This pin joins the lever of an acid tap to its sliding stem, 20,000 times a year. Measured from the stem's centre, it runs through a Ø4.7 hole in the stem, out to 6.5 mm each way, and then through the lever's two cheeks, which lie from 6.9 to 10.9 mm. Their holes are also Ø4.7 and open to Ø5.6 at the outer faces. The stem is hollow, Ø6, in the middle.

A spring pulls stem and lever apart with up to 63 N, and for long fills the tap may be left that way. The lever swings through about 135° in all. The pin must not work loose or stand out where it could catch a glove, and acid may drip on it.

A stainless pin would be stronger but needs a clip or a press fit, and acid drips attack it. I try PP first. Two sections of Ø4.5 share the load: 63/(2 × 15.9) = 2 MPa in shear. Bending is worse. Taking each 31.5 N at the middle of its wall, the arm is about 4.2 mm and the stress about 15 MPa, roughly half of PP's yield. It holds, but creep with the tap left open for long has to be tested.

At Ø4.5 the pin turns freely in its Ø4.7 holes. It is 22 mm long, about flush with the cheeks, and each end swells to a Ø5.3 countersunk head that sits inside the lever.

Only one head is moulded. The pin goes in tail first, and a hot tool then forms the other head, so no clip is needed. The mould parts along the pin and is gated at the tail, where staking hides the mark.

CAD program (CadQuery, mm):

```python
"""Pivot pin. One countersunk head is moulded; the other is hot-staked after fitting."""

import cadquery as cq

PIN_D = 4.5
PIN_SINK_D = 5.7
LEVER_W = 22

r, head, end = PIN_D / 2, PIN_SINK_D / 2 - 0.2, LEVER_W / 2

pin = (
    cq.Workplane("XZ")
    .polyline(
        [
            (0, -end),
            (r - 0.2, -end),
            (head, -end + 0.35),
            (r, -end + 1.05),
            (r, end - 1.05),
            (head, end - 0.35),
            (r - 0.2, end),
            (0, end),
        ]
    )
    .close()
    .revolve(360, (0, 0, 0), (0, 1, 0))
)

result = pin
```
